This board rides on four lift bars and carries a cube gripper. Datum: middle of its lower edge; depths from the front face, in mm.

- Bar pivots: side edges, ±102, heights 21.8 and 87.8, on tapped bushes 7 × 12 with 12 mm flanges, glued in
- Front: hinge screws ±56.4, heights 10, 38, 66, 94; back board screws ±13, heights 34 and 82; motor brackets 16 wide, screw ±87, height 94, with a 1.2 mm foot reaching 6 in at height 82.6, bent to an inside radius of 1.5
- Top edge, height 111: motor swivel bushes 6 × 15 at ±80, depth 12.2; switch screws ±27.5, depths 5.35 and 14.85
- Back: cable clip screws (10, 96), (-43, 86), (72, 40)
- An 8 mm pin passes front to back on the midline and rises to height 12.3

Cubes of 0.7 kg hang 56 in front. Each motor pulls sideways with 65 N, 17 above the top edge. Ten a year, indoors.

Most fittings are wood screws and glued bushes, on the faces and on three edges. Plywood takes all of them. It is routed to 204 × 111 mm and then drilled from the edges.

The edges set the thickness. The rear switch screw is 14.85 mm deep, so an 18 mm board leaves about 2 mm of wood behind it, while 15 mm would leave none. The pivot holes, 7.1 mm in the middle of the edge, keep 5.4 mm of wood on each side, and the 12 mm flanges stay within the board.

Each motor's pull makes 65 N × 17 mm = 1.1 N m at the top edge. The swivel bush holes are 15.5 mm deep to take their share. The rest goes to the bracket, whose foot sits in a routed slot, 18.4 × 2 mm and 6.5 deep, so it can turn only a few degrees about its single screw. The slot has a 1.5 mm chamfer all round, so the bracket lies flat: a sharp upper lip, only 0.4 mm above the foot, would meet the 1.5 mm radius inside the bend and hold the bracket about 0.5 mm off the board. The chamfer costs the foot no hold, as its flat part only begins 1.5 mm in.

A notch, 20 mm wide and 18 high, lets the pin rise with 5.7 mm to spare.

The part in build123d (millimetres):

```python
"""Carriage. Its back lies on z = 0; y is the height above the floor."""

import math
from build123d import *

SIDES = (-1, 1)
DOWN = (0, 0, -1)
AFT = (0, 1, 0)


def sin(degrees):
    return math.sin(math.radians(degrees))


def cos(degrees):
    return math.cos(math.radians(degrees))


PILOT = {2: 1.4, 2.2: 1.5, 3: 2, 3.5: 2.4, 4: 2.8}
HALF_WIDTH = 98
CLIP_TAB = 8
MOUNT_PILOT = 11
BAR_LENGTH, BAR_GAP, PIVOT_Y, LOWER_Z = 120, 66, 92, 138
LIFT_POSE = 31
SHEET_T = 1.2
UPRIGHT_T = 4
UPRIGHT_OUT = HALF_WIDTH + UPRIGHT_T
SWITCH_PITCH = 9.5
CARRIAGE_Y, CARRIAGE_PIVOT_Z = PIVOT_Y - BAR_LENGTH * cos(LIFT_POSE), LOWER_Z + BAR_LENGTH * sin(LIFT_POSE)
CARRIAGE_T, CARRIAGE_BOTTOM, CARRIAGE_TOP = 18, 178, 289
FRONT, BACK = CARRIAGE_Y - CARRIAGE_T / 2, CARRIAGE_Y + CARRIAGE_T / 2
ARM_WAY = (20, 196)  # width and top of the notch for the 8 mm pin
PIVOT_BUSH = 7
PIVOT_BUSH_L = 12
PIVOT_BUSH_HOLE = PIVOT_BUSH + 0.1
BACKBOARD_SCREWS = [(s * 13, z) for s in SIDES for z in (212, 260)]
FACE_PILOT, CLIP_PILOT = 15, 9
WIRE_CLIP_D, WIRE_CLIPS = 4, [(0, 274, 0), (-33, 264, 180), (72, 228, -90)]  # x, z and the way of the tab
JAW_IN = 47
LEAF_T = 0.8
KNUCKLE_D = 3.4
LEAF_HOLE = 8.5
HINGE_X = JAW_IN + KNUCKLE_D / 2 - LEAF_T
LEAF_SCREW_Z = (160, 188, 216, 244, 272)
SWIVEL_X = 80
SWIVEL_Y = FRONT + 12.2
SWIVEL_BUSH = 6
SWIVEL_BUSH_L = 15
SWIVEL_BUSH_HOLE = SWIVEL_BUSH + 0.1
STRAP_X = 87
STRAP_W = 16
STRAP_BOTTOM = 260
STRAP_SCREW_Z = 272
FOOT_SLOT, FOOT_PLAY = (2, 6.5), 2.4  # width and depth
FOOT_CHAMFER = 1.5  # round the slot, to clear the radius inside the bracket's bend
GRIP_SWITCH_X, GRIP_SWITCH_Y = 27.5, FRONT + 10.1


def frame(origin, z_dir, x_dir=None):
    return Location(Plane(origin, x_dir=x_dir, z_dir=z_dir))


HINGE_SCREWS = [(s * (HINGE_X + LEAF_HOLE), z) for s in SIDES for z in LEAF_SCREW_Z if z > CARRIAGE_BOTTOM]
STRAP_SCREWS = [(s * STRAP_X, STRAP_SCREW_Z) for s in SIDES]
GRIP_SWITCH_HOLES = [(s * GRIP_SWITCH_X, GRIP_SWITCH_Y + i * SWITCH_PITCH / 2) for s in SIDES for i in SIDES]
CARRIAGE_PIVOTS = [(s, CARRIAGE_PIVOT_Z + rise) for s in SIDES for rise in (0, BAR_GAP)]
WIRE_CLIP_SCREWS = [(x + (WIRE_CLIP_D / 2 + CLIP_TAB) * cos(a), z + (WIRE_CLIP_D / 2 + CLIP_TAB) * sin(a)) for x, z, a in WIRE_CLIPS]
FOOT_Z, SWITCH_PILOT, BUSH_HOLE = STRAP_BOTTOM + SHEET_T / 2, 11, SWIVEL_BUSH_L + 0.5


def carriage_outline():
    with BuildSketch() as outline:
        with Locations((0, CARRIAGE_BOTTOM)):
            Rectangle(2 * UPRIGHT_OUT, CARRIAGE_TOP - CARRIAGE_BOTTOM, align=(Align.CENTER, Align.MIN))
            RectangleRounded(ARM_WAY[0], 2 * (ARM_WAY[1] - CARRIAGE_BOTTOM), 4, mode=Mode.SUBTRACT)
    return outline.sketch


with BuildPart() as carriage:
    extrude(carriage_outline(), CARRIAGE_T)
    with BuildSketch(Plane.XY.offset(CARRIAGE_T)):  # the grip brackets' feet
        with Locations(*[(s * STRAP_X, FOOT_Z) for s in SIDES]):
            SlotOverall(STRAP_W + FOOT_PLAY, FOOT_SLOT[0])
    extrude(amount=-FOOT_SLOT[1], mode=Mode.SUBTRACT)
    chamfer([e for e in carriage.edges().group_by(Axis.Z)[-1] if abs(e.center().Y - FOOT_Z) < FOOT_SLOT[0]], FOOT_CHAMFER)
    with Locations(*[(x, z, CARRIAGE_T) for x, z in HINGE_SCREWS + BACKBOARD_SCREWS]):
        Hole(PILOT[3] / 2, FACE_PILOT)
    with Locations(*[(x, z, CARRIAGE_T) for x, z in STRAP_SCREWS]):
        Hole(PILOT[3.5] / 2, MOUNT_PILOT + 1)
    with Locations(*[frame((s * UPRIGHT_OUT, z, CARRIAGE_T / 2), (s, 0, 0)) for s, z in CARRIAGE_PIVOTS]):
        Hole(PIVOT_BUSH_HOLE / 2, PIVOT_BUSH_L + 0.5)
    with Locations(*[frame((s * SWIVEL_X, CARRIAGE_TOP, BACK - SWIVEL_Y), AFT) for s in SIDES]):
        Hole(SWIVEL_BUSH_HOLE / 2, BUSH_HOLE)
    with Locations(*[frame((x, CARRIAGE_TOP, BACK - y), AFT) for x, y in GRIP_SWITCH_HOLES]):
        Hole(PILOT[2] / 2, SWITCH_PILOT)
    with Locations(*[frame((x, z, 0), DOWN) for x, z in WIRE_CLIP_SCREWS]):
        Hole(PILOT[3.5] / 2, CLIP_PILOT)

result = carriage.part
```
